Wound on a plastic spool, this part must lift a 6 mm steel plunger, with a face of 26.5 mm², across a 3.5 mm gap against 1.2 N when the current lies between 10 and 20 A, and carry 2 A for good with under 1 W of loss. The spool's barrel is 8.2 mm in diameter with 13.7 mm between flanges of 14.6 mm; the lower flange's inner face is 1.9 mm above the datum. A notch through this flange, 1.2 mm wide, runs from the rim in to 6 mm from the axis, on the side where the ends are brazed. Both ends are brazed at the same side of the spool: one to a terminal lug whose face is 6.25 mm from the axis and 8.4 mm below the datum, the other to the edge of a steel yoke, 6.0 mm to the side and 8 mm behind the axis. 900,000 are wound each year.

The pull across an air gap gives the turns. For 1.2 N the coil needs 3.5 mm × √(2 × 1.2 / (µ₀ × 26.5 mm²)), about 940 ampere-turns. With 72 turns that is 13 A, and leakage moves it up toward the middle of the band.

The wire is then as thick as the spool allows. Four layers of 18 turns of 0.71 mm enamelled copper fill 13.7 mm of length and build up to 14.2 mm in diameter, 0.2 mm inside the flange rim. About 2.5 m of wire has 0.11 Ω, so 2 A costs 0.44 W.

The ends are the same wire, bent at 1.2 mm radius. One drops to the lug and lies along it for about 4 mm; the other crosses to the yoke's edge and runs down it. Each gives a length of wire to braze, not just a point.

Both ends leave the winding at the lower flange, since the wire starts on the barrel and four layers bring it back to the flange where it started. The start has to get out from under those layers, and the spool's notch stops 1.9 mm short of the barrel. The spool's designer is asked to cut the notch in to the barrel, 4.1 mm from the axis, at the same width; the flange is 0.9 mm thick, enough to take the wire below the first layer. The start runs out through this notch and bends down to the lug.

The other end leaves the outer layer and climbs beside the winding, 5.4 mm behind the axis and 6.35 mm to the side, which clears the winding by 0.9 mm. It crosses to the yoke just under the upper flange, because the case covers the yoke's edge up to 8 mm above the datum.

CAD program (build123d, mm):

```python
"""Coil."""

from build123d import *

LEG_Y = 15.6
COIL_AT = Vector(36, 24)
COIL_D = 14.2
COIL_L = 13.7
COIL_WIRE = 0.71
BOBBIN_D = 8.2
COIL_Z = 1.9


def discs(d, *places, mode=Mode.ADD):
    with Locations(*(places or [(0, 0)])):
        Circle(d / 2, mode=mode)


def wire(d, *curves):
    path = Wire([edge for curve in curves for edge in curve.edges()])
    with BuildPart() as part:
        with BuildSketch(Plane(path @ 0, z_dir=path % 0)):
            Circle(d / 2)
        sweep(path=path)
    return part.part


# Four layers end at the flange where they start: one end comes off the barrel through the lower flange's notch,
# the other leaves the outer layer above it and climbs beside the winding
lug, notch, low, top = LEG_Y - COIL_AT.Y, COIL_Z - 0.3, COIL_Z + 0.8, COIL_Z + COIL_L - 0.8
to_terminal = wire(COIL_WIRE, FilletPolyline((0, -(BOBBIN_D + COIL_WIRE) / 2, notch), (0, -6.6, notch), (0, -6.6, lug),
                                             (-5, -6.6, lug), radius=1.2))
to_yoke = wire(COIL_WIRE, FilletPolyline((0, -6.35, low), (-5.4, -6.35, low), (-5.4, -6.35, top), (-8, -6.35, top),
                                         (-8, -6.35, top - 5), radius=1.2))
with BuildPart() as part:
    with BuildSketch(Plane.XY.offset(COIL_Z)):
        discs(COIL_D)
        discs(BOBBIN_D, mode=Mode.SUBTRACT)
    extrude(amount=COIL_L)
    add([to_terminal, to_yoke])

result = part.part
```
